- Lid of a robot vacuum's dust bin. The owner lifts the bin out by it, about 0.3 kg, and takes it off to wash the bin.
- Datum: middle of the bin's front edge, at the rim; mm.
- Rim outline: 144 wide and 44 deep, then a nose narrowing from 102 to 75 wide, 62 behind the front. Walls 1.6.
- A ledge on each end wall, 12 behind the front and 8 long, stands about 0.6 proud; its underside is 9.95 below the rim.
- A rubber sealing band fills 1.8 between the bin's wall and whatever carries it, 3 deep.
- Room: 150 wide at the ends, 4.3 above the rim.
- Suction of 7 kPa presses the lid in with 51 N.
- The dirt should be visible.
- Opened by hand, weekly, for years. 300,000 a year.

The dirt has to show, so the lid is moulded in clear ABS. The plate is 1.6 mm thick. Over the 62 mm depth at the nose, 7 kPa bends it with at most 0.75 × 0.007 × (62 / 1.6)² = 7.9 MPa, and ABS bears about 40.

A hook at each end snaps under the bin's ledge. It is 10 mm long, 1.3 mm thick at the root, and gives way by about half a millimetre: 1.5 × 1.3 × 0.5 / 10² = 1.0% strain, which ABS takes again and again. Windows in the plate above the barbs let the mould reach them without slides.

Inside the rim runs a spigot, 3 mm deep and 1.2 mm thick, set 1.8 mm in from the bin's wall to carry the sealing band.

There is no height for a handle. Instead two finger wells, 16 × 20 mm, go down 8 mm, with a 16 mm bar between them to pinch. The plate's top stays only 1.6 mm above the rim.

The model, in FreeCAD:

```python
"""Bin lid. It snaps on by a hook at each end, and comes off to empty and wash the bin.

The origin is the robot's: the middle of the bin's front edge, at the rim, lies at (0, 27, 73.5). y runs to the rear, z up."""

import math

import FreeCAD as App
import Part
from FreeCAD import Vector

THIN = 1.6
DRAFT = 1
SIDES = (1, -1)  # left, right
DECK = 23.5
BIN_X, BIN_Y, BIN_Z, BIN_NOSE_Y, BIN_HOOK_Y, BIN_CATCH = 72, (27, 71), (DECK, 73.5), 89, 39, 10
ORIGIN = (0, 0)


def outline(corners, z, inset=0):
    """A closed wire at height z through anticlockwise corners (x, y, radius), moved inwards by the inset."""
    points = [Vector(x, y, z) for x, y, r in corners]
    bends = []
    for i, (x, y, r) in enumerate(corners):
        back = (points[i - 1] - points[i]).normalize()
        ahead = (points[(i + 1) % len(points)] - points[i]).normalize()
        middle = (back + ahead).normalize()
        half = back.getAngle(ahead) / 2
        shift = inset if ahead.cross(back).z > 0 else -inset  # an inner corner moves the other way
        p = points[i] + middle * (shift / math.sin(half))
        if r:
            r -= shift
            reach = r / math.tan(half)
            bends.append((p + back * reach, p + middle * (r / math.sin(half) - r), p + ahead * reach))
        else:
            bends.append((p,))
    edges = []
    for i, bend in enumerate(bends):
        edges.append(Part.LineSegment(bends[i - 1][-1], bend[0]).toShape())
        if len(bend) == 3:
            edges.append(Part.Arc(*bend).toShape())
    return Part.Wire(edges)


def panel(w, h, at=ORIGIN, r=0):
    x, y = at
    return [(x - w / 2, y - h / 2, r), (x + w / 2, y - h / 2, r), (x + w / 2, y + h / 2, r), (x - w / 2, y + h / 2, r)]


def prism(corners, z0, z1, draft=DRAFT):
    """The outline at z0, extruded to z1; it narrows on the way by the draft."""
    if not draft:
        return Part.Face(outline(corners, z0)).extrude(Vector(0, 0, z1 - z0))
    inset = abs(z1 - z0) * math.tan(math.radians(draft))
    return Part.makeLoft([outline(corners, z0), outline(corners, z1, inset)], True, True)


def hook_prism(points, side):
    """A profile of (x, z) points, extruded along y over the width of a hook."""
    corners = [Vector(side * x, BIN_HOOK_Y - 5, z) for x, z in points]
    return Part.Face(Part.makePolygon(corners + corners[:1])).extrude(Vector(0, 10, 0))


def bin_outline(grow=0):
    g, (front, rear) = grow, BIN_Y
    half = [(BIN_X + g, front - g, 4 + g), (BIN_X + g, rear + g, 3 + g), (51 + g / 2, rear + g, 5 - g), (37.5 + g / 2, BIN_NOSE_Y + g, 4 + g)]
    return [(s * x, y, max(r, 0.4)) for s in SIDES for x, y, r in half[::s]]


def lid_hook_windows():
    x, top, catch = BIN_X + 0.75, BIN_Z[1] + THIN, BIN_Z[1] - BIN_CATCH
    window = [(x - 1.6, top), (x - 1.4, catch), (x, catch), (x + 0.2, top)]
    return [hook_prism(window, s) for s in SIDES]


x, z, catch, grips = BIN_X + 0.75, BIN_Z[1], BIN_Z[1] - BIN_CATCH, [(s * 16, 48) for s in SIDES]
hook = [(x, z + 1), (x + 1.5, z + 1), (x + 1.2, catch - 2.4), (x + 0.4, catch - 2.4), (x - 0.65, catch - 0.5), (x - 0.65, catch), (x, catch)]

lid = prism(bin_outline(), z, z + THIN, 0)
lid = lid.fuse(prism(panel(2 * x + 3.1, 14, (0, BIN_HOOK_Y), 1), z, z + THIN, 0)).removeSplitter()
rim = prism(bin_outline(-THIN - 1.8), z, z - 3, 0).cut(prism(bin_outline(-THIN - 3), z - 3, z))
lid = lid.fuse(rim)

hook_block = prism(panel(160, 10, (0, BIN_HOOK_Y)), z, catch - 3)
for s in SIDES:
    lid = lid.fuse(hook_prism(hook, s).common(hook_block))
for window in lid_hook_windows():
    lid = lid.cut(window)

# two finger wells
for p in grips:
    lid = lid.fuse(prism(panel(19, 23, p, 5.5), z, z - 8))
    lid = lid.cut(prism(panel(16, 20, p, 4), z + THIN, z - 8 + THIN))

result = lid.removeSplitter()
Part.show(result)
```
